Rain and wet leaves must stay off an angle encoder on a field vehicle's steering. Design its hood. The datum is the shaft axis on the base plate's top face.

- Base plate: 5 mm thick, from x = -64 to 44 and y = -44 to 44 mm, with M4 threads at x = ±33.
- Under the hood: the encoder, 44 mm in diameter and 22 mm high, with ears to y = ±31; and two screw heads, 10 mm across and 6 high, at x = 32, y = ±32.
- Outside it: two more such heads at x = -57, y = ±32, which must stay accessible.
- A 4.5 mm lead leaves toward -y through an M12 cable gland.
- Seal to the plate: 3 mm sponge cord.
- IP54, sun and frost. Eight a year.

Eight hoods a year do not pay for a mould, and the shape has walls, columns and a seal groove in one piece. Sintered PA12 makes it directly, printed open side up. Bare, it would not meet the need for sun: over the years ultraviolet light turns it brittle. So its outside, screw recesses included, gets a primer for nylon and a white, UV-resistant two-part polyurethane paint. The foot and its groove are masked, so that they keep their sizes for the cord.

The hood is 88 mm square and 35 mm high, so it ends at x = -44 and leaves the outer screw heads free. Walls are 2.5 mm. At the foot they thicken to a 6 mm rim, which has room for a groove 3.2 mm wide and 2 mm deep; the 3 mm cord is squeezed by a third when the rim meets the plate.

Each M4 screw runs down a solid 18 x 14 mm column, so tightening presses on the plate and does not bend the roof. The heads lie in 5.3 mm deep recesses on sealing washers.

A 12.6 mm hole in the -y wall takes the gland.

The part in FreeCAD (millimetres):

```python
"""Encoder hood, sintered in PA12. Its outside gets a white UV-resistant paint; the foot and its groove stay bare."""

import math
import FreeCAD as App
import Part
from FreeCAD import Vector

DOWN = Vector(0, 0, -1)
BACK = Vector(0, 1, 0)
CLEAR = {3: 3.4, 4: 4.5, 5: 5.5, 6: 6.6, 8: 9, 10: 11}
NYLON_WASHER = (4.3, 9, 0.8)
GLAND_PLAY = 0.3


def at_height(spots, z):
    return [Vector(x, y, z) for x, y in spots]


PLATE_HALF = 44
PLATE_CORNER = 6
HOOD_H, HOOD_WALL, HOOD_SUNK, HOOD_SCREWS = 35, 2.5, 5.3, [(-33, 0), (33, 0)]
HOOD_RIM, HOOD_RIM_H, HOOD_GLAND = 6, 4, Vector(13, -PLATE_HALF, 16)
CORD_GROOVE = 3.2
CORD_DEEP = 2
CORD_LOOP = 2 * PLATE_HALF - HOOD_RIM
CORD_CORNER = 6


def drilled(spots, into, d, depth):
    return [Part.makeCylinder(d / 2, depth, at, into) for at in spots]


def slab(size, corner, at=(0, 0, 0)):
    box = Part.makeBox(*size, Vector(at[0] - size[0] / 2, at[1] - size[1] / 2, at[2]))
    uprights = [e for e in box.Edges if abs(e.Vertexes[0].Z - e.Vertexes[-1].Z) > size[2] / 2]
    return box.makeFillet(corner, uprights)


outer = 2 * PLATE_HALF
hood = slab((outer, outer, HOOD_H), PLATE_CORNER)
hood = hood.makeFillet(2, [e for e in hood.Edges if e.CenterOfMass.z > HOOD_H - 0.01])
hood = hood.cut(slab((outer - 2 * HOOD_WALL, outer - 2 * HOOD_WALL, HOOD_H - HOOD_WALL - HOOD_RIM_H), PLATE_CORNER - HOOD_WALL, (0, 0, HOOD_RIM_H)))
hood = hood.cut(slab((outer - 2 * HOOD_RIM, outer - 2 * HOOD_RIM, HOOD_RIM_H), 3))
for x, y in HOOD_SCREWS:  # a column for each screw
    hood = hood.fuse(slab((18, 14, HOOD_H - HOOD_WALL), 1, (x + math.copysign(1, x), y, 0)))
hood = hood.removeSplitter()

# groove for the cord
loop_out, loop_in = [
    slab((CORD_LOOP + s * CORD_GROOVE, CORD_LOOP + s * CORD_GROOVE, CORD_DEEP), CORD_CORNER + s * CORD_GROOVE / 2)
    for s in (1, -1)
]
hood = hood.cut(loop_out.cut(loop_in))

screws = at_height(HOOD_SCREWS, HOOD_H)
holes = drilled(screws, DOWN, CLEAR[4], HOOD_H) + drilled(screws, DOWN, NYLON_WASHER[1] + 1, HOOD_SUNK)
holes += drilled([HOOD_GLAND], BACK, 12 + 2 * GLAND_PLAY, HOOD_WALL)
for hole in holes:
    hood = hood.cut(hole)

result = hood.removeSplitter()
Part.show(result)
```
